Two of the three small motors in a robot's elbow drive equal wheels, but at different distances from the motor. One pinion should serve both, so that the fitter can't mix them up.

From the end face of the motor's shaft, going outward, one wheel's teeth lie at 2 to 10 mm and the other's at 11 to 19 mm. Both have 77 teeth, module 0.8, pressure angle 20° and profile shift −0.3, on a centre distance of 36 mm. At 22 mm out, another wheel sweeps across the pinion's axis.

The shaft is 14 mm thick, with a plain bore 8 mm in diameter and 17 mm deep. The motor can give 2.9 N m at peak; the controller normally holds it to 1.6. Speed reaches 4,700 rpm, in oil. Quantity: 2,400 a year.

One tooth length of 19 mm covers both wheels and ends 3 mm short of the wheel that sweeps past.

The centre distance gives 2 × 36 / 0.8 − 77 = 13 teeth. At 20° so few teeth would be undercut without a profile shift of at least (17 − 13) / 17 = 0.24. The wheels' −0.3 calls for +0.3, which is enough.

The shank is 8.02 mm in diameter and 16 mm long, shrunk into the bore. If the controller's limit failed, 2.9 N m at the far wheel would put 590 N on the teeth, 15 mm from the shaft's end. That bends the shank with 176 MPa, which case-hardened 16MnCr5 stands, so the step behind the teeth stays a plain shoulder that seats on the shaft's end.

The blank is turned, the teeth are hobbed and case-hardened, and the shank is ground to size.

The model, in build123d:

```python
"""Short pinion.

The end face of the motor's shaft is z = 0. Outward is -z: the teeth reach to z = -19, and the shank enters the bore up to z = 16.
"""

import functools
import math
from dataclasses import dataclass, replace
from build123d import *

CLEARANCE = {3: 3.4, 4: 4.5, 5: 5.5, 6: 6.6, 8: 9, 10: 11, 12: 13.5, 16: 18.5}
COUNTERBORE = {3: 6.5, 4: 8, 5: 10, 6: 11, 8: 15, 10: 18, 16: 36}
PITCH = {3: 0.5, 4: 0.7, 5: 0.8, 6: 1, 8: 1.25, 10: 1.5, 12: 1.75, 16: 2}
CENTRE = (0, 0)
LEAD_IN = 0.5
PINION_SHRINK = 0.02
BACKLASH, GROWTH = 0.03, 0.001  # each spur gear's share of the backlash, in modules, beyond the most that it grows in the quench


def polar(r, angle, about=CENTRE):
    return about[0] + r * math.cos(math.radians(angle)), about[1] + r * math.sin(math.radians(angle))


def heading(a, b):
    return math.degrees(math.atan2(b[1] - a[1], b[0] - a[0]))


def ring(r, count, start=0, about=CENTRE):
    return [polar(r, start + 360 * k / count, about) for k in range(count)]


def discs(r, *spots):
    """An outline is a list of discs (u, v, r), counter-clockwise, with a band drawn tight round them."""
    return [(*spot, r) for spot in spots or [CENTRE]]


def grown(outline, by):
    return [(u, v, r + by) for u, v, r in outline]


def steps(z, *stations):
    """Corners (d, z) of a turned contour that starts at z: (d, z) is a cylinder up to z, (d0, d1, z) a cone."""
    points = []
    for *ds, end in stations:
        points += [p for p in ((ds[0], z), (ds[-1], end)) if [p] != points[-1:]]
        z = end
    return points


@dataclass(frozen=True)
class Round:
    """A turned shape: its outer and inner contours, the chamfer on its edges, a diameter that has none, and a rounded corner (d, z, radius)."""
    outer: list
    inner: list = ()
    edge: float = LEAD_IN
    sharp: float = 0
    blend: tuple = (0, 0, 0)


@dataclass(frozen=True)
class Gear:
    module: float
    teeth: int
    shift: float = 0
    angle: float = 20  # pressure angle
    addendum: float = 1
    taper: float = 0  # what a tooth gains in thickness for each mm along z
    lead: tuple = (0, 0)  # what is honed off each flank: more at its far end than at its near one, and at both ends for the crown
    dedendum: float = 1.25

    radius = property(lambda g: g.module * g.teeth / 2)
    tip = property(lambda g: g.module * (g.teeth + 2 * g.addendum + 2 * g.shift))
    arcs = property(lambda g: 2 if g.taper > 0 else 1)  # in which a flank follows its involute
    backlash = property(lambda g: 0 if g.taper else round(BACKLASH * g.module + 2 * GROWTH * g.radius * math.tan(math.radians(g.angle)), 2))


def geared(shape, cuts, gear, teeth):
    """A turned piece with its holes, and with spur teeth between two levels."""
    return replace(shape, sharp=gear.tip), cuts, gear, teeth


@dataclass(frozen=True)
class Cut:
    """A machined feature, entered from `side` at `level`.

    drill, tap, ream and seat: holes of diameter `size` at `spots`. mill: an outline `size`, sunk by `depth`;
    only a `band` along its edge holds metal. face: the rectangle `size`, taken down by `depth`.
    spigot: a boss of diameter `size`, with a `band` round it sunk by `depth`.
    """
    kind: str
    size: object
    depth: float
    side: object
    level: float
    spots: list = (CENTRE,)
    through: bool = False
    pitch: float = 0
    band: float = 0
    in_jig: bool = False


def outward(side):
    return -1 if isinstance(side, str) and side[0] == "-" else 1


@dataclass(frozen=True)
class Screws:
    """Screws that come from `side`, clamp `grip`, and enter their threads at `level`."""
    d: int
    length: int
    side: object
    level: float
    grip: float
    spots: list
    standard: str = "ISO4762"

    seat = property(lambda s: s.level + outward(s.side) * s.grip)

    def holes(self, depth=0):
        return Cut("drill", CLEARANCE[self.d], depth or self.grip, self.side, self.seat, self.spots, through=True)

    def sunk(self, depth):
        return Cut("spot", COUNTERBORE[self.d], depth, self.side, self.seat + outward(self.side) * depth, self.spots)

    def tapped(self, through=0):
        return Cut("tap", self.d, through or math.ceil(self.length - self.grip + 1.5 * PITCH[self.d]), self.side, self.level, self.spots,
                   bool(through))


@dataclass(frozen=True)
class Ring:
    """A bought bearing or seal."""
    name: str
    bore: float
    outer: float
    width: float

    seat = property(lambda r: r.outer - (0.03 if "needle" in r.name else 0.01))  # N7 for needles, else J7
    journal = property(lambda r: r.bore + 0.01)  # k5


@dataclass(frozen=True)
class Works:
    """What lies in a motor's case: the diameters of stator and rotor, and the levels between which each part lies."""
    room: float
    core: float
    stator: tuple
    magnets: tuple
    brake: tuple
    resolver: tuple


@dataclass(frozen=True)
class Motor:
    """An AC servo motor with brake, resolver and shaft seal. Its flange lies on z = 0, and its shaft points down."""
    rating: str
    square: float
    length: float
    pilot: float
    snout: float
    circle: float
    screw: int
    shaft: float
    pinion_seat: tuple
    rated: float
    peak: float
    amps: float
    grams: float
    works: Works

    flange = property(lambda m: 1.5 * m.screw)
    shaft_end = property(lambda m: -m.snout - 5)
    cap = property(lambda m: round(0.8 * m.length))
    seal = property(lambda m: MOTOR_SEALS[m.shaft])
    seal_floor = property(lambda m: m.seal.width - m.snout)

    def screws(self, side, level, at):
        return Screws(self.screw, {5: 16, 6: 18, 8: 25}[self.screw], side, level, self.flange, ring(self.circle / 2, 4, 45, at))


@dataclass(frozen=True)
class Train:
    """Two spur stages: motor pinion to intermediate wheel, then intermediate pinion to final wheel."""
    pinion: Gear
    wheel: Gear
    shaft: Gear
    final: Gear

    first = property(lambda t: t.pinion.radius + t.wheel.radius)
    second = property(lambda t: t.shaft.radius + t.final.radius)
    ratio = property(lambda t: t.wheel.teeth / t.pinion.teeth * t.final.teeth / t.shaft.teeth)


MAIN_MOTOR = Motor("2.5 kW", 120, 250, 80, 8, 145, 8, 28, (14, 28), 12.9, 25.8, 6, 12000, Works(102, 60, (25, 141), (35, 130), (170, 202), (210, 230)))
WRIST_MOTOR = Motor("300 W", 60, 122, 40, 11, 70, 5, 14, (8, 16), 0.95, 2.9, 1.5, 1600, Works(51, 30, (12, 67), (17, 63), (83, 94), (102, 112)))
MOTORS = {1: replace(MAIN_MOTOR, snout=75.5),
          2: Motor("3.8 kW", 130, 250, 80, 17, 145, 8, 28, (15, 28), 16.1, 32.2, 8, 17000, Works(120, 76, (18, 160), (29, 149), (182, 214), (220, 238))),
          3: Motor("1 kW", 90, 156, 60, 10, 100, 6, 20, (11, 20), 4.5, 11.4, 3.5, 5300, Works(82, 52, (11, 95), (18, 88), (112, 132), (136, 149))),
          4: WRIST_MOTOR, 5: WRIST_MOTOR, 6: WRIST_MOTOR}
SHIFT, MAIN_SHIFT, MAIN_ANGLE = 0.3, 0.4, 25
SMALL_PINION = Gear(0.8, 13, SHIFT)
PINION_FILLET = 1.2  # between the teeth and the shank of motor pinions 1 to 3, clear of the shrink fit's mouth


def first_pair(module, pinion, wheel):
    return Gear(module, pinion, MAIN_SHIFT, MAIN_ANGLE), Gear(module, wheel, -MAIN_SHIFT, MAIN_ANGLE)


def tapered_pair(module, pinion, wheel, taper, dedendum, lead):
    """Stub teeth, which keep a land at their thin end and a round root at their thick one. The pinion's lead is honed to undo its twist and bow under load."""
    return (Gear(module, pinion, SHIFT, MAIN_ANGLE, 0.8, taper, lead, dedendum),
            Gear(module, wheel, -SHIFT, MAIN_ANGLE, 0.95, -taper, dedendum=dedendum))


SMALL_WHEEL = Gear(0.8, 77, -SHIFT)
TRAINS = {1: Train(*first_pair(1, 16, 146), *tapered_pair(2, 15, 104, 1 / 40, 1.07, (-0.008, 0.012))),
          2: Train(*first_pair(1, 17, 223), *tapered_pair(2.5, 14, 82, 1 / 40, 1.035, (0.008, 0.014))),
          3: Train(*first_pair(0.8, 16, 179), *tapered_pair(1.5, 15, 89, 1 / 50, 1.035, (0.008, 0.014))),
          4: Train(SMALL_PINION, SMALL_WHEEL, Gear(1, 12, SHIFT), Gear(1, 112, -SHIFT))}
SEAL = functools.partial(Ring, "rotary shaft seal NBR")
MOTOR_SEALS = {seal.bore: seal for seal in (SEAL(28, 40, 7), SEAL(20, 30, 5), SEAL(14, 22, 4))}  # keep the gear oil off the brakes


def motor_pinion(axis):
    gear, (shank, reach) = TRAINS[min(axis, 4)].pinion, MOTORS[axis].pinion_seat
    teeth, blend = {1: 24, 2: 28, 3: 21, 4: 19, 5: 30, 6: 19}[axis], PINION_FILLET * (axis < 4)
    # with a fillet, the shank stops on the floor of the rotor's bore
    shape = Round(steps(-teeth, (gear.tip, -blend), (shank + PINION_SHRINK, reach + bool(blend))), blend=(shank + PINION_SHRINK, -blend, blend))
    return geared(shape, [], gear, (-teeth, -blend))


def sheet(side, level=0):
    """The sketch plane at a level along an axis; (u, v) are the other two coordinates, in their order."""
    if isinstance(side, Plane):
        return side.offset(level)
    return {"X": Plane.YZ.offset(level), "Y": Plane.XZ.offset(-level), "Z": Plane.XY.offset(level)}[side[-1]]


def normal(side):
    return (sheet(side, 1).origin - sheet(side).origin) * outward(side)


def on(side, level, spot=CENTRE, turn=0):
    """A place on such a plane, with z pointing to that side and x turned from u toward v."""
    plane = sheet(side, level)
    u, v = polar(1, turn)
    return Plane(plane.from_local_coords(tuple(spot)), plane.x_dir * u + plane.y_dir * v, normal(side)).location


def band(outline):
    """The arcs (centre, radius, from, to) of an outline, counter-clockwise; straight lines join them."""
    if len(outline) == 1:
        return [(outline[0][:2], outline[0][2], 0, 360)]
    leave = [heading(a, b) - math.degrees(math.acos((a[2] - b[2]) / math.dist(a[:2], b[:2])))
             for a, b in zip(outline, outline[1:] + outline[:1])]
    return [(disc[:2], disc[2], leave[k - 1], leave[k - 1] + (leave[k] - leave[k - 1]) % 360) for k, disc in enumerate(outline)]


def drawn(outline):
    """The sketch of an outline."""
    with BuildSketch() as sketch:
        if len(outline) == 1:
            with Locations(outline[0][:2]):
                Circle(outline[0][2])
        else:
            arcs = [[polar(r, angle, centre) for angle in (a, (a + b) / 2, b)] for centre, r, a, b in band(outline)]
            with BuildLine():
                for last, arc in zip(arcs[-1:] + arcs, arcs):
                    Line(last[2], arc[0])
                    ThreePointArc(*arc)
            make_face()
    return sketch.sketch.face()


def polygon(points, radius=0):
    with BuildSketch() as sketch:
        Polygon(*[p[:2] for p in points], align=None)
        for u, v, *r in points:
            if r or radius:
                fillet(sketch.vertices().sort_by_distance((u, v, 0))[0], r[0] if r else radius)
    return sketch.sketch.face()


def pad(side, outline, start, end, draft=0, edge=0, far=None, both_edges=False, mode=Mode.ADD):
    """Extrudes an outline from one level to another. It narrows by the draft, or to the outline `far`; `edge` rounds the far end."""
    near = sheet(side, start) * drawn(outline)
    way = sheet(side, end).origin - sheet(side, start).origin
    with BuildPart() as feature:
        if draft or far:
            loft([near, sheet(side, end) * drawn(far or grown(outline, -way.length * math.tan(math.radians(draft))))], ruled=True)
        else:
            extrude(near, way.length, dir=way)
        if edge:
            ends = feature.faces().sort_by(Axis((0, 0, 0), way))
            fillet(ends[-1].edges() + (ends[0].edges() if both_edges else []), edge)
    add(feature.part, mode=mode)


def pocket(*sizes, **words):
    pad(*sizes, mode=Mode.SUBTRACT, **words)


def slab(side, points, start, end, radius=0, mode=Mode.ADD):
    """Extrudes a polygon from one level to another."""
    way = sheet(side, end).origin - sheet(side, start).origin
    extrude(sheet(side, start) * polygon(points, radius), way.length, dir=way, mode=mode)


def spin(points, place=Location(), mode=Mode.ADD):
    """Revolves a half section (r, z, corner radius if any)."""
    revolve(place * (Plane.XZ * polygon(points)), Axis(place), mode=mode)


def contours(shape):
    """The outer and inner contours of a turned shape as (r, z), with chamfers on their square outside corners, and the ends of the blend."""
    inner = list(shape.inner) or [(0, shape.outer[0][1]), (0, shape.outer[-1][1])]
    loop = [Vector(d / 2, z) for d, z in list(shape.outer) + inner[::-1]]
    broken = []
    for before, corner, after in zip(loop[-1:] + loop, loop, loop[1:] + loop[:1]):
        a, b = corner - before, after - corner
        size = min(shape.edge, a.length / 2.5, b.length / 2.5)
        square = corner.X not in (0, shape.sharp / 2) and size > 0.25 and a.normalized().cross(b.normalized()).Z > 0.99
        if shape.blend[2] and math.dist((2 * corner.X, corner.Y), shape.blend[:2]) < 0.3:
            square, size = True, shape.blend[2]
        broken.append([corner - a.normalized() * size, corner + b.normalized() * size] if square else [corner])
    flat = lambda part: [(round(p.X, 4), round(p.Y, 4)) for points in part for p in points]
    return flat(broken[:len(shape.outer)]), flat(broken[len(shape.outer):])[::-1]


def turned(shape, place=Location(), mode=Mode.ADD):
    outer, inner = contours(shape)
    points, (d, z, radius) = outer + inner[::-1], shape.blend
    if radius:
        k = next(k for k, point in enumerate(points) if abs(math.dist(point, (d / 2, z)) - radius) < 0.001)
        points[k:k + 2] = [(d / 2, z, radius)]
    spin(points, place, mode)


def pilot(cut):
    """The drill that goes before a tap or reamer: diameter and depth."""
    pitch = cut.pitch or PITCH.get(cut.size)
    d, more = {"tap": lambda: (round(cut.size - pitch + 0.01, 1), 2 * pitch), "ream": lambda: (round(cut.size - 0.2, 1), 1.5),
               "drill": lambda: (cut.size, 0)}[cut.kind]()
    return d, cut.depth + (0 if cut.through else more)


def cutters(cut):
    """The rooms that a machined feature takes away."""
    floor = cut.level - outward(cut.side) * cut.depth
    with BuildPart() as tool:
        if cut.kind == "face":
            (u0, v0), (u1, v1) = cut.size
            slab(cut.side, [(u0, v0), (u1, v0), (u1, v1), (u0, v1)], cut.level, floor)
        elif cut.kind == "mill":
            pad(cut.side, cut.size, cut.level, floor)
        elif cut.kind == "spigot":
            r = cut.size / 2
            spin([(r - LEAD_IN, 0), (r, -LEAD_IN), (r, -cut.depth), (r + cut.band, -cut.depth), (r + cut.band, 0)])
        else:
            r = cut.size / 2
            wall = [(r + LEAD_IN, 0), (r, -LEAD_IN)] if cut.kind == "seat" else [(r, 0)]
            wall += [(r, -cut.depth)]
            if cut.kind in ("tap", "ream") and not cut.through:
                d, depth = pilot(cut)
                to_the_point = cut.kind == "ream" and cut.in_jig  # the jig's reamer goes as deep as its drill
                wall[-1:] = [(r, -depth)] if to_the_point else [wall[-1], (d / 2, -cut.depth)]
                wall += [(d / 2, -depth)]
            point = wall[-1][0] * math.tan(math.radians(31 if cut.in_jig else 20)) if cut.kind in ("tap", "ream", "drill") and not cut.through else 0
            spin([(0, 0), *wall, (0, wall[-1][1] - point)])
    return [tool.part] if cut.kind in ("face", "mill") else [on(cut.side, cut.level, spot) * tool.part for spot in cut.spots]


def machine(cuts):
    """Cuts faces, pockets and seats one by one, then the spot faces, then the holes."""
    batches = [[cut] for cut in cuts if cut.kind in ("face", "mill", "seat", "spigot")]
    batches += [[cut for cut in cuts if cut.kind in kinds] for kinds in (["spot"], ["drill", "tap", "ream"])]
    for batch in filter(None, batches):
        add([solid for cut in batch for tool in cutters(cut) for solid in tool.solids()], mode=Mode.SUBTRACT, clean=False)


def flank(gear, backlash):
    """(radius, half the angle of the gap) at the root, and at the ends and middle of each arc of an involute flank."""
    module, teeth, shift, addendum = gear.module, gear.teeth, gear.shift, gear.addendum
    angle, r = math.radians(gear.angle), gear.radius
    base, root, top = r * math.cos(angle), r - module * (gear.dedendum - shift), r + module * (addendum + shift)
    involute = lambda a: math.tan(a) - a
    tooth = (module * (math.pi / 2 + 2 * shift * math.tan(angle)) - backlash) / (2 * r) + involute(angle)
    low = max(base, root)
    radii = [root] * (base > root) + [low + (top - low) * (k / 2 / gear.arcs) ** gear.arcs for k in range(2 * gear.arcs + 1)]
    return [(q, math.degrees(math.pi / teeth - tooth + involute(math.acos(min(base / q, 1))))) for q in radii]


def gap_edges(points, arcs=1):
    """The edges of one gap: down a flank, along the root and up the next flank."""
    up = len(points) - 2 * arcs - 1
    side = lambda first: [Edge.make_three_point_arc(*points[k:k + 3]) for k in range(first, first + 2 * arcs, 2)]
    return [*side(0), *(Edge.make_line(*points[k:k + 2]) for k in range(2 * arcs, up)), *side(up)]


def tooth_outline(gear, z, thinner):
    """All the teeth of a spur gear at one level, with a tooth on the x axis."""
    side = flank(gear, thinner)
    gaps = [[polar(r, (k + 0.5) * 360 / gear.teeth + way * half) for way in (-1, 1) for r, half in side[::way]] for k in range(gear.teeth)]
    edges = []
    for k, gap in enumerate(gaps):
        edges += [Edge.make_three_point_arc(gaps[k - 1][-1], polar(gear.tip / 2, k * 360 / gear.teeth), gap[0]), *gap_edges(gap, gear.arcs)]
    return Pos(0, 0, z) * Wire(edges)


def toothed(gear, start, end, run_out=0):
    """Gives a blank spur teeth between two levels. Tapered teeth have their nominal thickness midway."""
    rim, (slope, crown) = flank(gear, 0)[0][0] - gear.module / 4, gear.lead
    gain = gear.taper * (end - start) / 2 - slope
    near, far = (tooth_outline(gear, z, gear.backlash + 2 * crown + way * gain) for z, way in ((start, 1), (end, -1)))
    if run_out:  # the gaps run out through the fillet behind a pinion
        extrude(Face(Wire.make_circle(gear.tip, Plane.XY.offset(end)), [far]), run_out, dir=(0, 0, 1), mode=Mode.SUBTRACT)
    with BuildPart() as teeth:
        if gear.taper:
            middle = [Face(tooth_outline(gear, (start + end) / 2, 0))] if crown else []
            loft([Face(near), *middle, Face(far)], ruled=not crown, clean=False)
            pocket("Z", discs(rim), start, end)
        else:
            extrude(Face(near, [Wire.make_circle(rim, Plane.XY.offset(start))]), end - start, dir=(0, 0, 1))
    spin([(rim, start), (gear.tip, start), (gear.tip, end), (rim, end)], mode=Mode.SUBTRACT)
    add(teeth.part)


def lathe_piece(shape, cuts=(), gear=None, teeth=()):
    """A turned piece, with its holes, and with spur teeth between two levels."""
    with BuildPart() as piece:
        turned(shape)
        machine(cuts)
        if gear:
            toothed(gear, *teeth, shape.blend[2])
    return piece.part


def through(body, *points):
    return [body.point(*point) for point in points]


result = lathe_piece(*motor_pinion(4))
```
